Two shear blades swing on this bolt, and an owner sets their pressure with a nut. All heights are from the face under the bolt's head.

- 0 to 2.9 mm: lower blade, 8.2 mm square hole with 1.5 mm corner radii. The bolt must turn with this blade.
- 2.9 to 5.8 mm: upper blade, 8.2 mm round hole, turning on the bolt.
- 5.8 to 6.8 mm: thrust washer, bore 8.1 mm.
- 6.8 to 8.9 mm: spring washer, bore 8.1 mm, pressing with about 380 N.
- 8.9 to 16.9 mm: M8 x 1.25 lock nut; its nylon ring ends at 16.4 mm.

In a forced cut the blades pull sideways on the bolt with 1500 N. The head slides along the hedge, so it should stand out no more than 5 mm and not snag. The joint is greased but gets wet. We need 100,000 a year.

Each height in the stack gets its own form. An 8 mm square neck keys the lower blade. It is 2.4 mm long, so it ends 0.5 mm below the sliding face and never touches the upper blade.

A plain 8 mm journal runs to 5.9 mm, past the upper blade's whole thickness, so no thread wears the hole. Pressure there is 1500 / (8 × 2.9) = 65 MPa, and shear between the blades is only 30 MPa. The thread runs out inside the washers and is full from 6.8 mm, well before the nut. At 18 mm long, the bolt carries full thread through the nylon ring.

The head is a smooth dome, 18 mm across and 3.5 mm high, which covers the square hole and slides past twigs.

Cold heading forms head and neck without cutting, and the thread is rolled. The steel is 23MnB4, tempered to class 10.9 and zinc plated against damp.

CAD program (CadQuery, mm):

```python
"""Pivot bolt. Cup head on z = 0, the shank along +z."""

import math

import cadquery as cq

CORNER_R = 1.5
BOLT_D, BOLT_PITCH, BOLT_L = 8, 1.25, 18
BOLT_CHAMFER, BOLT_CUP_D, BOLT_CUP_DEPTH = 0.8, 4, 0.6
JOURNAL_END, THREAD_START = 5.9, 6.4  # the plain shank runs right through the upper blade; the thread runs out in the washers
ROLL_D = BOLT_D - 0.65 * BOLT_PITCH
FULL_THREAD = THREAD_START + (BOLT_D - ROLL_D) / 2
HEAD_D, HEAD_H, HEAD_RIM = 18, 3.5, 1
SQUARE_W, SQUARE_L = 8, 2.4  # the square neck is shorter than a blade is thick


def cap_middle(diameter, height, bottom):
    """Point halfway along the arc of a spherical cap whose lowest point is on the axis."""
    radius = ((diameter / 2) ** 2 + height**2) / (2 * height)
    angle = math.asin(diameter / 2 / radius) / 2
    return radius * math.sin(angle), bottom + radius * (1 - math.cos(angle))


bolt = (
    cq.Workplane("XZ")
    .moveTo(0, -HEAD_H)
    .threePointArc(cap_middle(HEAD_D, HEAD_H - HEAD_RIM, -HEAD_H), (HEAD_D / 2, -HEAD_RIM))
    .lineTo(HEAD_D / 2, 0)
    .lineTo(BOLT_D / 2, 0)
    .lineTo(BOLT_D / 2, JOURNAL_END)
    .lineTo(ROLL_D / 2, THREAD_START)
    .lineTo(BOLT_D / 2, FULL_THREAD)
    .lineTo(BOLT_D / 2, BOLT_L - BOLT_CHAMFER)
    .lineTo(BOLT_D / 2 - BOLT_CHAMFER, BOLT_L)
    .lineTo(BOLT_CUP_D / 2, BOLT_L)
    .threePointArc(
        cap_middle(BOLT_CUP_D, BOLT_CUP_DEPTH, BOLT_L - BOLT_CUP_DEPTH),
        (0, BOLT_L - BOLT_CUP_DEPTH),
    )
    .close()
    .revolve(360, (0, 0, 0), (0, 1, 0))
)

square = (
    cq.Workplane("XY")
    .rect(SQUARE_W, SQUARE_W)
    .extrude(SQUARE_L)
    .edges("|Z")
    .fillet(CORNER_R)
)

result = bolt.union(square)
```
